A drone needs its downward range finder held on one landing leg. The leg is a level 14 mm tube, 22 mm above the floor. Take x along it, outward, from the finder's middle, and heights from its axis.

The finder weighs 22 g. Its body is 44 x 20 x 18 mm with two M3 threads in the top, 30 mm apart along x, and its barrels reach 40 mm below that top face. They must look down past the leg: put the finder's centreline 15 mm to the side, and its top face at 60 mm.

A foam foot fills the underside of the leg from x = -1 outward, and tape goes round the leg from x = 24. A cage strut passes above the leg; its underside is 70 mm up at x = -24 and rises outward. The leg can't be drilled, and the position must be adjustable. Ten a year, with landing shocks and propeller vibration.

The foam foot occupies the leg below the finder, so the bracket grips further in, at x = -32. A slit collar 12 mm wide with 3 mm walls closes on the tube with one M3 bolt through its lugs. It needs no hole in the leg, and it slides and turns until tightened.

From the collar a beam, 8 x 5 mm, runs out 0.5 mm above the tube. A 3 mm upright stands on it, with five ribs against sideways shaking. The upright stays 2 mm clear of the finder's body.

The shelf on top is 48 x 32 mm and 3 mm thick. The finder hangs from its underside on two M3 screws put in from above. The shelf's top is at 63 mm, below the cage strut.

The load is only the finder's 22 g and its shaking, so PA12 is strong enough. Nylon powder printing forms collar, ribs and shelf in one piece, with no tooling for ten a year.

CAD program (build123d, mm):

```python
"""Finder bracket. X runs along the leg. A clamp, a ribbed upright and the shelf that the range finder hangs from."""

from build123d import *

M3_CLEAR = 3.4
LEG_D = 14
FINDER_Y = 15
FINDER_SIZE = (44, 20, 18)
FINDER_PITCH = 30
FINDER_SHELF_Z, FINDER_SHELF_T = 60, 3  # above the leg's axis
FINDER_CLAMP_X, CLAMP_W, CLAMP_WALL, CLAMP_SLIT, CLAMP_LUGS = -32, 12, 3, 1.2, 8
BASE = (Align.CENTER, Align.CENTER, Align.MIN)


def clamp_section(d):
    """A slit collar for a tube of d, its lugs toward +y."""
    with BuildSketch() as section:
        Circle(d / 2 + CLAMP_WALL)
        Rectangle(CLAMP_LUGS, d / 2 + CLAMP_WALL + 8, align=(Align.CENTER, Align.MIN))
        Circle(d / 2, mode=Mode.SUBTRACT)
        Rectangle(CLAMP_SLIT, d * 2, align=(Align.CENTER, Align.MIN), mode=Mode.SUBTRACT)
    return section.sketch


def clamp_screw_r(d):
    return d / 2 + CLAMP_WALL + 4


length, left = FINDER_SIZE[0] + 4, FINDER_CLAMP_X + CLAMP_W / 2
with BuildPart() as bracket:
    with BuildSketch(Plane((FINDER_CLAMP_X, 0, 0), x_dir=(0, 0, 1), z_dir=(1, 0, 0))):
        add(clamp_section(LEG_D))
    extrude(amount=CLAMP_W / 2, both=True)
    with Locations((left - 4, 0, LEG_D / 2 + 0.5)):
        Box(length + 2, 8, 5, align=(Align.MIN, Align.CENTER, Align.MIN))
    with Locations((2, 1.5, LEG_D / 2 + 2)):
        Box(34, 3, FINDER_SHELF_Z - LEG_D / 2 - 2, align=BASE)
        with Locations((0, -2, 0)), GridLocations(8, 1, 5, 1):
            Box(2, 5, FINDER_SHELF_Z - LEG_D / 2 - 2, align=BASE)
    with BuildSketch(Plane.XY.offset(FINDER_SHELF_Z)):
        with Locations((0, FINDER_Y - 4)):
            RectangleRounded(length, FINDER_SIZE[1] + 12, 3)
        with Locations((FINDER_PITCH / 2, FINDER_Y), (-FINDER_PITCH / 2, FINDER_Y)):
            Circle(M3_CLEAR / 2, mode=Mode.SUBTRACT)
    extrude(amount=FINDER_SHELF_T)
    with Locations((FINDER_CLAMP_X, -clamp_screw_r(LEG_D), 0)):
        Cylinder(M3_CLEAR / 2, 2 * CLAMP_LUGS, mode=Mode.SUBTRACT)

result = bracket.part
```
